In a starter solenoid, this part carries the moving contact and is pushed by the plunger over the last 4 mm of its stroke. Datum: the core face on which it rests, positive toward the contacts.
- Core: 5.0 mm guide bore from −8 to 0, with a 13 mm recess behind it.
- Plunger: pushes from −37 to −33, through the middle of a return spring of 9 mm bore.
- Contact spring: 8.4 mm outside, 6.2 mm inside, needing a seat at 2 mm; 46 N at most.
- Insulating bush, 5.2 mm bore, which must slide 1.5 mm along the part.
- Retaining clip to DIN 6799, size 4, 0.7 mm thick, with its front face at 17.7 mm; the opening spring presses on it with up to 37 N.
- Closed pocket behind: nothing beyond 25 mm at rest.
- It sits in the pole's centre and must not carry flux.
- 50,000 needed each year.

Because it crosses the magnet's air gap, the pin is brass, C260. All its shapes are round and stepped, so it is headed from wire, with the clip's groove rolled in afterwards; nothing is turned.

The front shank is 4.9 mm, leaving 0.1 mm of play in the core, and 37 mm long, so the plunger reaches it exactly 4 mm before its stop. The two springs load it with 46 + 37 = 83 N, only 4.4 MPa on that section. The collar is 10 mm across and 2 mm thick. It covers the contact spring's end, clears the recess, and at twice the wire's diameter is easy to upset. Behind it the pin is 5 mm for the bush to slide on. The groove is 4 mm in diameter and 0.75 mm wide for the 0.7 mm clip. The pin ends at 20.7 mm, which leaves 2.3 mm of metal behind the groove. Both ends are chamfered 0.4 mm.

The model, in CadQuery:

```python
"""Switch pin."""

import cadquery as cq

BREAK = 0.4  # chamfers at both ends
SEAT_Z = 46
CORE_T = 5
POLE_H = 8
RECESS_DEPTH = 11
GUIDE_D = 5
CORE_BACK_Z = SEAT_Z + CORE_T
STROKE, CONTACT_GAP, OVERTRAVEL = 13, 2.5, 1.5
SET_IN = 6
SEATED = SET_IN + STROKE
PIN_TRAVEL = CONTACT_GAP + OVERTRAVEL
PLUNGER_Z = -40
PLUNGER_L = SEAT_Z - POLE_H - SEATED - PLUNGER_Z
WELL_DEPTH = 31
GASKET_T = 1.5
GASKET_SQUEEZE = 0.3
LAND_H = GASKET_T - GASKET_SQUEEZE
CAP_Z = CORE_BACK_Z + LAND_H
STUD_HEAD = 8
STUD_SEAT = 14  # in the cap
BRIDGE_T = 3
BRIDGE_Z = CAP_Z + STUD_SEAT - STUD_HEAD - CONTACT_GAP - BRIDGE_T
INSULATOR_T = 2
PIN_D, PIN_SHANK_D, COLLAR_D, COLLAR_T = 5, GUIDE_D - 0.1, 10, 2
CLIP_GROOVE_D = 4
CLIP_T = 0.7
CLIP_Z = BRIDGE_Z + BRIDGE_T + INSULATOR_T
PIN_Z = CORE_BACK_Z - RECESS_DEPTH
WELL_FLOOR_Z = PLUNGER_Z + PLUNGER_L - WELL_DEPTH
PIN_FRONT = PIN_Z - (WELL_FLOOR_Z + SEATED - PIN_TRAVEL)
GROOVE_AT, GROOVE_W = CLIP_Z - PIN_Z - 0.05, CLIP_T + 0.05
PIN_REAR = CLIP_Z - PIN_Z + 3


def make_ring(outside, bore, height):
    return cq.Workplane("XY").circle(outside / 2).circle(bore / 2).extrude(height)


shank = cq.Workplane("XY").circle(PIN_SHANK_D / 2).extrude(-PIN_FRONT)
rear = cq.Workplane("XY").circle(PIN_D / 2).extrude(PIN_REAR)
collar = cq.Workplane("XY").circle(COLLAR_D / 2).extrude(COLLAR_T)

pin = (
    collar.union(shank)
    .union(rear)
    .faces("<Z or >Z")
    .edges()
    .chamfer(BREAK)
    .cut(make_ring(COLLAR_D, CLIP_GROOVE_D, GROOVE_W).translate((0, 0, GROOVE_AT)))
)

result = pin
```
